Children's calves are held in a rigid cuff on a powered leg brace, and something soft has to lie between skin and plastic. The cuff is 46 mm high with an inner radius of 38 mm, and wraps 250° round the back of the leg; a fabric strap closes the front. The calf is about 66 mm across. The lining is opened with the strap for each child, comes out for washing, and takes the push of the brace at every step. Two are used per machine, 200 a year.

Between a 38 mm cuff radius and a 33 mm calf there are 5 mm to fill, so that is the thickness. Cloth-faced foam spreads the push and can be washed.

The liner is cut flat from sheet and simply bent into the cuff, where hook-and-loop tape holds it, so it needs no formed shape. It is 54 mm high, 4 mm more than the cuff at top and bottom, which keeps the plastic's edges off the skin.

It wraps 352°, well past the cuff's own 250°, so the strap at the front also presses on foam. The remaining 8° leaves a gap of about 5 mm at the front. There the liner opens for the leg, and its ends don't overlap into a ridge when the strap is pulled tight.

The model, in CadQuery:

```python
"""Calf liner."""

import math
import cadquery as cq

LINK_HALF = 14
CHEEK_OUT = 30
BAR_HALF = 7
CUFFS = {"Thigh": ("knee frame", CHEEK_OUT, 12, 84, 40, 50), "Calf": ("shank", LINK_HALF, -5, -105, 33, 46), "Ankle": ("lower shank", BAR_HALF, -3, -173, 28, 40)}  # the last two are the radius inside the liner and the cuff's height; the rest places the cuff on the brace


def polar(radius, angle, centre=(0, 0)):
    return centre[0] + radius * math.cos(math.radians(angle)), centre[1] + radius * math.sin(math.radians(angle))


def sector(inner, outer, start, end):
    middle = (start + end) / 2
    return (
        cq.Workplane("XY")
        .moveTo(*polar(inner, start))
        .lineTo(*polar(outer, start))
        .threePointArc(polar(outer, middle), polar(outer, end))
        .lineTo(*polar(inner, end))
        .threePointArc(polar(inner, middle), polar(inner, start))
        .close()
    )


cuff = "Calf"

radius, height = CUFFS[cuff][4:]

result = sector(radius, radius + 5, -86, 266).extrude(height / 2 + 4, both=True)
```
